The front of a hose cart rests on two feet, so 6,000 are needed a year. Each fixes under a flat 3 mm steel sole whose underside is 30 mm above the ground.

Take the 9 mm hole in the sole as datum. The sole runs 38 mm forward of it and 37 mm rearward, and the foot should not stick out past it. Nothing hard may touch the floor.

A foot carries about 90 N when the reel is full, and up to about 300 N when somebody leans on the reel. The feet are also the cart's only brake, on wet concrete and tiles. Expect sun, frost and standing water.

Grip on wet floors and years of weather point to EPDM rubber, moulded in one piece.

The foot is 30 mm high, 70 mm across at the sole and 62 at the ground. That taper lets the mould's lower half draw off downward. An M8 bolt comes up from below through a 7 mm web. Its head sits in a recess 42 mm wide at the mouth, enough for a socket. With a washer, the head ends about 16 mm above the floor, so it can't scratch even when the rubber squashes.

Six notches, 18 mm wide at the ground, cut through the rim into the recess. Without them the recess would hold water against the bolt. They open downward, so they leave the mould on the same pull. The lower outside edge is rounded by 3 mm.

The part in CadQuery (millimetres):

```python
"""Foot."""

import cadquery as cq

M8_HOLE = 9
FOOT_D = 70
FOOT_SOLE_D = 62
FOOT_H = 30
FOOT_WEB = 7
FOOT_NOTCHES, NOTCH_W, NOTCH_H = 6, 18, 11

foot = (
    cq.Workplane("XZ")
    .polyline([(0, 0), (FOOT_SOLE_D / 2, 0), (FOOT_D / 2, FOOT_H), (0, FOOT_H)])
    .close()
    .revolve(360, (0, 0, 0), (0, 1, 0))
    .faces("<Z")
    .edges()
    .fillet(3)
)

notch = (
    cq.Workplane("XZ")
    .polyline([(-NOTCH_W / 2, 0), (NOTCH_W / 2, 0), (0, NOTCH_H + 1)])
    .close()
    .extrude(FOOT_D, both=True)
    .edges("|Y and >Z")
    .fillet(2)
)
for k in range(FOOT_NOTCHES // 2):
    foot = foot.cut(notch.rotate((0, 0, 0), (0, 0, 1), (k + 0.5) * 360 / FOOT_NOTCHES))

# recess for the bolt
recess = (
    cq.Workplane("XZ")
    .polyline([(0, 0), (21, 0), (19, FOOT_H - FOOT_WEB), (0, FOOT_H - FOOT_WEB)])
    .close()
    .revolve(360, (0, 0, 0), (0, 1, 0))
)
foot = foot.cut(recess).faces(">Z").workplane(origin=(0, 0, FOOT_H)).hole(M8_HOLE)

result = foot
```
